A robot's welding torch must give way in a knock. This is the fixed rear half of its collision mount. Datum: rear face, on the axis.

- Behind: an insulating disc of 104 mm with M5 threads on an 82 mm circle at 15°, 105°, 195° and 285°, and 4 mm pins at 80° and 260°. A slip ring stands 8 mm out of it, 64 mm across its ears.
- Spring: 47 mm outside, 6 mm wire, 49 mm long, 640 N; its rear end at z = 15
- In front: a shell with a 70 mm bore and a joint face at z = 32, held by M4 screws on 82 mm at 45° and every 90° on, and kept from turning by a 4 mm pin at 158° on the same circle
- Torch: an insulated disc, 65 mm across, its rear face at z = 64. It may move back 6 mm and no more. Its 18 mm cable comes through the middle from behind; the cable's end fitting, in a sleeve 26 mm across, reaches back to z = 38.
- Three switches, 6 mm barrels 42 mm long, must sense that disc.

After the give ends, up to 74 Nm of bending passes through. 300 a year.

The spring, the switches and the end of travel all act on the same disc, so I put them in one collar.

The collar rises to z = 58, exactly 6 mm behind the disc, and stops it whichever way the torch moves. Its outside, 69.96 mm, centres the shell. Its inside starts as a 48 mm seat that centres the spring. The wall is about 10 mm thick and takes three 6.1 mm bores on a 59 mm circle, one every 120°, so any tilt reaches a switch. Radial M4 set screws hold the barrels at the height at which they are set.

A room of 72 mm, 9 mm deep, clears the slip ring behind. That leaves a 6 mm floor under the spring.

The part is turned from 6061-T6 and drilled on the mill. The flange is 98 mm across and 32 mm thick. Its M5 heads are sunk so that the shell seats flat. A groove and six notches run round the outside.

CAD program (CadQuery, mm):

```python
"""Mount base. Its collar guides spring and shell, holds the switches, and ends the torch's give in every direction."""

from math import cos, hypot, radians, sin
import cadquery as cq

PITCH = {2: 0.4, 3: 0.5, 4: 0.7, 5: 0.8, 6: 1, 8: 1.25, 10: 1.5, 12: 1.75, 16: 2}
TAP_DRILL = {3: 2.5, 4: 3.3, 5: 4.2, 6: 5, 8: 6.8, 10: 8.5, 12: 10.2, 16: 14}
CLEARANCE = {2: 2.4, 3: 3.4, 4: 4.5, 5: 5.5, 6: 6.6, 8: 9, 10: 11, 12: 13.5, 16: 17.5}
COUNTERBORE = {2: 4.4, 3: 6.5, 4: 8, 5: 10, 6: 11, 8: 15, 10: 18, 12: 20, 16: 33}
LEAD = 0.5  # lead-in chamfer
PLAY = 0.04  # comes off each spigot


def circle_of(d, count, start=0):
    """Places on a bolt circle."""
    return [polar(d / 2, start + 360 * k / count) for k in range(count)]


def polar(r, angle):
    return r * cos(radians(angle)), r * sin(radians(angle))


def drill(places, d, z, depth):
    """Cutters from height z; a negative depth goes down."""
    return cq.Workplane("XY", origin=(0, 0, z)).pushPoints(places).circle(d / 2).extrude(depth)


def chamfered(points):
    """The corners of an outline; a third number is the chamfer of that corner."""
    out = []
    for before, p, after in zip([points[-1], *points], points, [*points[1:], points[0]]):
        for q in (before, after) if len(p) > 2 else ():
            f = p[2] / hypot(q[0] - p[0], q[1] - p[1])
            out.append((p[0] + f * (q[0] - p[0]), p[1] + f * (q[1] - p[1])))
        out += [p] if len(p) == 2 else []
    return out


MOUNT_D, MOUNT_H, MOUNT_CIRCLE = 98, 32, 82
MOUNT_BAND, MOUNT_NOTCHES, NOTCH_D = (12, 16), circle_of(MOUNT_D + 2, 6), 8  # the groove round it, and the notches behind that
MOUNT_FLOOR = 15
MOUNT_ROOM = (72, 9)
MOUNT_SEAT = 11
MOUNT_BOLTS, MOUNT_DOWELS, SHELL_DOWEL = circle_of(MOUNT_CIRCLE, 4, 15), circle_of(MOUNT_CIRCLE, 2, 80), polar(MOUNT_CIRCLE / 2, 158)
SHELL_H = 62
SHELL_BORE = 70
SHELL_LIP = 8
SHELL_SCREWS = circle_of(MOUNT_CIRCLE, 4, 45)
HOLDER_PAD, HOLDER_FLANGE, HOLDER_WEB, SEAT_RING, SEAT_GAP = 3, (60, 6), 2.5, (67, 10), 0.5
SEAT_RING_Z = HOLDER_FLANGE[1] + HOLDER_WEB
HOLDER_H = SEAT_RING_Z + SEAT_RING[1] + SEAT_GAP
SPRING_D = 47
SPRING_WIRE = 6
SHOCK_TRAVEL = 6
SPRING_L = MOUNT_H + SHELL_H - SHELL_LIP - HOLDER_H - HOLDER_PAD - MOUNT_FLOOR
COLLAR_H = MOUNT_FLOOR + SPRING_L - SHOCK_TRAVEL
SWITCH_CIRCLE = 59
SWITCHES = circle_of(SWITCH_CIRCLE, 3, -60)
SWITCH_D = 6

r, h, collar, seat, (room, room_h) = MOUNT_D / 2, MOUNT_H, (SHELL_BORE - PLAY) / 2, SPRING_D / 2 + 0.5, MOUNT_ROOM
hole, (low, high) = SPRING_D / 2 - SPRING_WIRE - 0.5, MOUNT_BAND
profile = [(room / 2, 0, LEAD), (r, 0, 1), (r, low), (r - 1.5, low), (r - 1.5, high), (r, high), (r, h, 1), (collar, h), (collar, COLLAR_H, LEAD), (seat + 1, COLLAR_H, LEAD),
           (seat + 1, MOUNT_FLOOR + 7), (seat, MOUNT_FLOOR + 6), (seat, MOUNT_FLOOR), (hole, MOUNT_FLOOR, LEAD), (hole, room_h), (room / 2, room_h)]

# a thread is plain at its major diameter; a blind one has three pitches of drilled hole below it
body = (
    cq.Workplane("XZ")
    .polyline(chamfered(profile))
    .close()
    .revolve(360, (0, 0, 0), (0, 1, 0))
    .cut(drill(MOUNT_NOTCHES, NOTCH_D, 0, high))
    .cut(drill(MOUNT_BOLTS, CLEARANCE[5], 0, MOUNT_SEAT))
    .cut(drill(MOUNT_BOLTS, COUNTERBORE[5], MOUNT_SEAT, h - MOUNT_SEAT))
    .cut(drill(SHELL_SCREWS, 4, h, -22))
    .cut(drill(SHELL_SCREWS, TAP_DRILL[4], h, -(22 + 3 * PITCH[4])))
    .cut(drill(MOUNT_DOWELS, 4, 0, 8))
    .cut(drill([SHELL_DOWEL], 4, h, -8))
    .cut(drill(SWITCHES, SWITCH_D + 0.1, COLLAR_H, room_h - COLLAR_H))
)

switch_screw = cq.Workplane("YZ", origin=(SWITCH_CIRCLE / 2, 0, h - 7)).circle(4 / 2).extrude(r - SWITCH_CIRCLE / 2)
for angle in (-60, 60, 180):
    body = body.cut(switch_screw.rotate((0, 0, 0), (0, 0, 1), angle))

result = body
```
